Please design the upper skin of a drone's right wing. Measure x out from the aircraft's centre, y aft from the root's leading edge, z up from the chord plane, where this skin meets the lower one.

The lower skin fixes the outline: chord 254 at x 105, tapering to a tip at x 1150 that runs from y 9 to y 164 and is rounded over its last 62 mm. A 21.4 mm sleeve lies inside at y 77, z 12.5, out to x 426. The aileron is 578 long, centred at x 785 with its hinge at y 151, swept 5° forward; its nose radius is 7.2, and it may grow 2.3 mm in the sun. Its push rod comes up through the skin between x 777 and 790, y 90 and 136. A 7 mm screw boss stands at x 112.5, y 50.

Gusts load the wing to 540 Pa. Ribs, spar and stringers support the skin. 300 a year.

Over a metre long, thin and open below, this skin draws straight out of a female tool, so it is vacuum-formed ASA, routed and painted. With ribs and stringers behind it, 1.0 mm of wall is enough.

The section rises about 33 mm above the chord plane at the root. That gives strong camber for slow flight and leaves depth over the sleeve, whose top is at 23 mm. The rim stops 0.08 mm above the joint plane for glue.

The aileron opening is 582 mm long, 2 mm more at each end than the surface, which covers its growth. Its front edge lies 4.3 mm ahead of the hinge line, so the skin shrouds the first 3 mm of the aileron's nose. The rod gets a slot of 11 x 46 mm and the boss an 8 mm hole. Slot and aileron corners have 2.1 mm radii, so a 4 mm cutter can make them.

The part in build123d (millimetres):

```python
"""Right wing upper skin. Drawn as a left one and mirrored at the end, so the finished part lies at negative x: the brief's x is -x here."""

import math
from collections import namedtuple
from functools import cache
from build123d import *

BOND = 0.1
SKIN_BOND = 0.18
RIM = 0.08  # each half shell ends this far from its parting plane
PLY = 3
RISER = 3  # straight wall of a forming tool beyond the parting plane
FIN_WALL = 0.85
Foil = namedtuple("Foil", "stations shapes wall bond")
TRAILING_EDGE = 0.7  # height of each skin there
TIP_TURNS = (0, 15, 30, 45, 58, 70, 80, 87)
HALF_SPAN, ROOT_X, ROOT_CHORD, TIP_NOSE, TIP_TAIL, WING_TIP = 1150, 105, 254, 9, 164, 62
WING_AT, INCIDENCE = (0, 272, 159), 1.3
WING_SHAPES, WING_WALL = {1: (0.27, 0.41, 0.27), -1: (0.10, 0.0, 0.04)}, 1.0
TAIL_HALF_SPAN = 303
TAIL_NOSE = 1043
TAIL_SWEEP = 45
TAIL_END = 1216
TAIL_TIP = 55
THIN_SHAPES, TAIL_WALL = {1: (0.13,) * 3, -1: (0.13,) * 3}, 0.75
FIN_END, FIN_TOP, FIN_SPIGOT = 1169, 248, 12
FIN_ROWS = [  # z, leading edge, fullness
    (-10, 1082, 1), (10, 1059, 1), (30, 1036, 1), (58, 1004, 1), (80, 975, 1), (97, 950, 1),
    (112, 921, 1), (128, 887, 1), (152, 864, 1), (174, 884, 1), (187, 912, 1), (198, 939, 1), (218, 972, 1),
    (FIN_TOP - FIN_SPIGOT, 995, 1), (FIN_TOP, 1009, 1), (266, 1027, 1)]
PLUG = (28, 11.8, 12)
PLUG_Y = 112
LOCK_Y = 50
LOCK_PITCH = 15
LOCK_BOSS = 7
PITOT_X = 805
PITOT_D = 5
PITOT_SCREW_Y = 22
Flap = namedtuple("Flap", "length gap chord hinges seat travel")
AILERON, AILERON_X = Flap(578, 2, 44, (-250, -60, 60, 250), 5.5, 20), 785
SHROUD = 0.6
LINK = 50
BALL_X = 4.4
SERVO_BAY = (37, 44)
SERVO_BAY_AT = (-13.5, -58)
SERVO_BAY_WALL = 2.4
BOOM_X = 420
BOOM_BOLT_YS, BOOM_SLEEVE, HARD_POINT, HARD_POINT_Z = (294, 414), (8, 5.2), (12, 14), 155.5
BOOM_KEY = (3, 8)
BOOM_KEY_Y = 360


def curve(points, ends=None):
    return Edge.make_spline(points, ends, parameters=list(range(len(points))), scale=False)


def closed(edge, *corners):
    """The edge, closed by straight lines from its end through the corners to its start."""
    path = [edge @ 1, *corners, edge @ 0]
    return Wire([edge, *(Edge.make_line(a, b) for a, b in zip(path, path[1:]))])


def block(x0, x1, y0, y1, z0, z1):
    (x0, x1), (y0, y1), (z0, z1) = sorted((x0, x1)), sorted((y0, y1)), sorted((z0, z1))
    return Solid.make_box(x1 - x0, y1 - y0, z1 - z0, Plane((x0, y0, z0)))


def panel(straight, half_span, tip, nose, tail, full, rounding):
    """Stations of a straight-tapered panel whose leading edge rounds off into the tip."""
    stations = [(x, nose(x), tail(x), full(x)) for x in straight]
    for turn in map(math.radians, TIP_TURNS):
        x = half_span - tip + tip * math.sin(turn)
        back = rounding * (1 - math.cos(turn)) * (tail(x) - nose(x))
        stations.append((x, nose(x) + back, tail(x), full(x) * math.cos(turn) ** 0.3))
    return stations


def along_wing(root, tip):
    return lambda x: root + (tip - root) * (x - ROOT_X) / (HALF_SPAN - ROOT_X)


WING = Foil(tuple(panel((90, 280, 470, 650, 800, 915, 995, 1042, 1070), HALF_SPAN, WING_TIP, along_wing(0, TIP_NOSE),
                        along_wing(ROOT_CHORD, TIP_TAIL), along_wing(1, 1), 0.6)), WING_SHAPES, WING_WALL, SKIN_BOND)
TAIL_HALF = panel((14, 45, 85, 130, 172, 205, 230), TAIL_HALF_SPAN, TAIL_TIP, lambda x: TAIL_NOSE + TAIL_SWEEP * x / TAIL_HALF_SPAN,
                  lambda x: TAIL_END, lambda x: 1 + 0.1 * x / TAIL_HALF_SPAN, 0.4)
TAIL = Foil((*((-x, *rest) for x, *rest in reversed(TAIL_HALF)), *TAIL_HALF), THIN_SHAPES, TAIL_WALL, SKIN_BOND)
FIN = Foil(tuple((z, nose, FIN_END, full) for z, nose, full in FIN_ROWS), THIN_SHAPES, FIN_WALL, SKIN_BOND)
FOILS = {"wing": WING, "tail": TAIL, "fin": FIN}


def station_at(foil, x):
    a, b = next((a, b) for a, b in zip(foil.stations, foil.stations[1:]) if x <= b[0])
    return tuple(p + (q - p) * (x - a[0]) / (b[0] - a[0]) for p, q in zip(a, b))


def height(foil, station, y, side, inset=0.0):
    """How far that side lies from the chord plane at y, inset under the outer skin."""
    (_, nose, tail, full), (a, b, c) = station, foil.shapes[side]

    def outer(y):
        s = max((y - nose) / (tail - nose), 0)
        return full * (tail - nose) * math.sqrt(s) * (1 - s) * (a * (1 - s) ** 2 + 2 * b * s * (1 - s) + c * s * s) + TRAILING_EDGE * s

    return outer(y) - inset * math.hypot(1, (outer(y + 0.01) - outer(y)) / 0.01)


def flank(foil, station, side, inset=0.0, y0=None, y1=None, sweep=0.0):
    """One side of the section, from y0 or the leading edge to y1 or the trailing edge."""
    x, y1 = station[0] - inset * math.sin(sweep), station[2] - max(inset, 0) if y1 is None else y1
    if y0 is not None:
        ys = [y0 + (y1 - y0) * k / 7 for k in range(8)]
        return curve([Vector(x, y, side * height(foil, station, y, side, inset)) for y in ys])
    y0 = station[1] + inset * math.cos(sweep)
    ys = [y0 + (y1 - y0) * (1 - math.cos(k * math.pi / 28)) for k in range(1, 15)]
    return curve([Vector(x, y0, 0), *(Vector(x, y, side * height(foil, station, y, side, inset)) for y in ys)])


def half_section(edge, side, past):
    return closed(edge, *(Vector(p.X, p.Y, -side * past) for p in (edge @ 1, edge @ 0)))


@cache
def foil_half(name, side, inset=0.0):
    """One side of a flying surface, running on past the parting plane."""
    foil, sections = FOILS[name], []
    for k, station in enumerate(foil.stations):
        a, b = foil.stations[max(k - 1, 0)], foil.stations[min(k + 1, len(foil.stations) - 1)]
        edge = flank(foil, station, side, inset, sweep=math.atan2(b[1] - a[1], b[0] - a[0]))
        sections.append(half_section(edge, side, RISER + 1 + 4 * inset))
    return Solid.make_loft(sections)


def spot(place, *point):
    return tuple((place * Pos(*point)).position)


WING_PLACE = Pos(WING_AT) * Rot(-INCIDENCE, 0, 0)
HingeLine = namedtuple("HingeLine", "foil flap place radius drop horn_x")


def hinge_line(foil, flap, x, horn_x=0.0):
    y = station_at(foil, x)[2] - flap.chord
    ends = [station_at(foil, x + k * flap.length / 2) for k in (-1, 1)]
    sweep = math.degrees(math.atan2(ends[1][2] - ends[0][2], flap.length))
    top, bottom = (min(height(foil, s, s[2] - flap.chord, side) for s in ends) for side in (1, -1))
    drop = round((top - bottom) / 2, 1)
    return HingeLine(foil, flap, Pos(x, y, drop) * Rot(0, 0, sweep), round((top + bottom) / 2, 1), drop, horn_x)


AILERON_LINE = hinge_line(WING, AILERON, AILERON_X)


def linkage(line):
    return line.place * Pos(line.horn_x, 0, 0)


def flat(place):
    """The place dropped onto the chord plane."""
    return Pos(0, 0, -place.position.Z) * place


def in_wing(y, z):
    """The y in the wing's own frame of a point of the aircraft."""
    return spot(WING_PLACE.inverse(), 0, y, z)[1]


BOOM_RIB_XS = tuple(BOOM_X + k * (HARD_POINT[0] / 2 + BOND + PLY / 2) for k in (-1, 1))


def flap_cutout(line):
    """What is trimmed from a skin for its control surface, in the chord plane."""
    with BuildSketch() as cutout:
        with Locations(flat(line.place) * Pos(0, -SHROUD * line.radius)):
            RectangleRounded(line.flap.length + 2 * line.flap.gap, line.flap.chord + 30, 2.1, align=(Align.CENTER, Align.MIN))
    return cutout.sketch


def servo_window(line, play=0.0):
    with BuildSketch() as window:
        with Locations(flat(linkage(line)) * Pos(SERVO_BAY_AT)):
            RectangleRounded(*(size + SERVO_BAY_WALL - 2 * play for size in SERVO_BAY), 3 - play)
    return window.sketch


def slot(line, x0, x1, y0, y1):
    with BuildSketch() as opening:
        with Locations(flat(linkage(line)) * Pos((x0 + x1) / 2, (y0 + y1) / 2)):
            RectangleRounded(x1 - x0, y1 - y0, 2.1)
    return opening.sketch


def rod_slot():
    return slot(AILERON_LINE, -3.8, BALL_X + 2.8, -LINK - 11, -15)


@cache
def wing_cutouts(side, pitot=False):
    with BuildSketch() as cutouts:
        add(flap_cutout(AILERON_LINE))
        if side > 0:
            add(rod_slot())
            with Locations((ROOT_X + LOCK_PITCH / 2, LOCK_Y)):
                Circle(LOCK_BOSS / 2 + 0.5)
            if pitot:
                with Locations((PITOT_X, station_at(WING, PITOT_X)[1])):
                    RectangleRounded(PITOT_D + 0.4, 10, 1.6)
        else:
            add(servo_window(AILERON_LINE))
            with Locations(*((BOOM_X, in_wing(y, HARD_POINT_Z)) for y in BOOM_BOLT_YS)):
                Circle(BOOM_SLEEVE[0] / 2 + 0.3)
            with Locations((BOOM_X, PLUG_Y)):
                RectangleRounded(PLUG[1] + 1.2, PLUG[0] + 1.2, 1.6)
            with Locations((BOOM_RIB_XS[1], in_wing(BOOM_KEY_Y, HARD_POINT_Z))):
                Circle(BOOM_KEY[0] / 2 + 0.5)
            if pitot:
                with Locations((PITOT_X, PITOT_SCREW_Y)):
                    Circle(2)
    return cutouts.sketch


def foil_skin(name, side, root, cutouts):
    with BuildPart() as skin:
        add(foil_half(name, side))
        add(foil_half(name, side, FOILS[name].wall), mode=Mode.SUBTRACT)
        add(block(root, 2 * HALF_SPAN, -10, 2 * TAIL_END, side * RIM, side * 50), mode=Mode.INTERSECT)
        extrude(cutouts, 50, both=True, mode=Mode.SUBTRACT)
    return skin.part


part = foil_skin("wing", 1, ROOT_X + BOND, wing_cutouts(1))

with BuildPart() as other:
    mirror(part, Plane.YZ)

result = other.part
```
